A 465 g battery pack sits in the dry housing of an underwater drone, and something has to keep it down and centred lengthwise when the vehicle pitches, rolls or is carried upside down. That is this part.

Take the middle of the pack's underside as datum. The pack is 67 mm long and 34.7 mm high. Its cells lie lengthwise, so its top is a row of 18.6 mm rounds, and this part runs along the crest of the middle one. At one end the pack's protection board and socket stand out past the 67 mm, to one side; the socket begins 8.6 mm from the lengthwise centreline. Two plastic bosses stand beyond its ends, 41.5 mm from the middle, with their tops 9 mm above the datum; each takes a 2.9 mm tapping screw with a 5.5 mm head. The housing's wall is at least 56 mm from the middle.

Between this part and the pack goes foam tape, 15 mm wide and 3 mm thick, to be squeezed to 2 mm over the top and both ends. The pack may get warm. We build 2,000 a year.

The load is small: 4.6 N of pack weight and the push of the foam. Stiffness and the right gaps matter more than strength. A hat-shaped strip of 1 mm 5052-H32 does it, laser-cut and bent four times, which needs no press tool at this volume. This alloy takes an inside radius of 1 mm, equal to its thickness.

The gaps come from the foam. The legs stand 33.5 + 2 = 35.5 mm from the middle, and the top's underside is 34.7 - 9 + 2 = 27.7 mm above the feet, so the tape is squeezed by a third at both ends and along the crest of the top. To either side of the crest the cell falls away, and the 3 mm tape loses touch after 4.2 mm, so about 8.4 mm of its 15 mm width bears on the top.

The strip is 16 mm wide, which leaves the tape 0.5 mm inside each edge and lets the foot pass the pack's socket with 0.6 mm to spare. The feet reach 46 mm from the middle, well short of the wall. Their 3.4 mm holes put the screw heads about 1 mm clear of the bends, so they land on flat metal.

The model, in FreeCAD:

```python
"""Battery strap. A hat over the pack; z = 0 under its feet."""

import math
import FreeCAD as App
import Part
from FreeCAD import Vector

CLEAR_M3 = 3.4
POT_RIB_TOP = -41
CELL_D, CELL_L = 18.6, 67  # 18650 cells with their wrap and end tabs
PACK_TOP = POT_RIB_TOP + CELL_D * (1 + math.sqrt(3) / 2)
STRAP_W = 16
STRAP_T = 1
STRAP_HOLES = 41.5
STRAP_Z = -32
STRAP_FOOT = 46
TAPE_GAP = 2


def flipped(places):
    """The same points, mirrored to the other side."""
    return [(-x, *rest) for x, *rest in places]


def outline(half):
    return [*half, *flipped(half)[::-1]]


STRAP_LEG, STRAP_HIGH, STRAP_BEND = CELL_L / 2 + TAPE_GAP, PACK_TOP + TAPE_GAP - STRAP_Z, 1

half = [(STRAP_LEG, STRAP_HIGH), (STRAP_LEG, 0), (STRAP_FOOT, 0), (STRAP_FOOT, STRAP_T), (STRAP_LEG + STRAP_T, STRAP_T), (STRAP_LEG + STRAP_T, STRAP_HIGH + STRAP_T)]
points = [Vector(-STRAP_W / 2, y, z) for y, z in outline(half)]
section = Part.Face(Part.makePolygon(points + points[:1]))
strap = section.extrude(Vector(STRAP_W, 0, 0))

for corners, radius in (((0, 4), STRAP_BEND), ((1, 5), STRAP_BEND + STRAP_T)):
    places = [Vector(0, side * half[k][0], half[k][1]) for k in corners for side in (-1, 1)]
    bends = [e for e in strap.Edges if any((e.CenterOfMass - p).Length < 0.001 for p in places)]
    strap = strap.makeFillet(radius, bends)

for side in (-1, 1):
    strap = strap.cut(Part.makeCylinder(CLEAR_M3 / 2, STRAP_T + 2, Vector(0, side * STRAP_HOLES, -1)))

result = strap
Part.show(result)
```
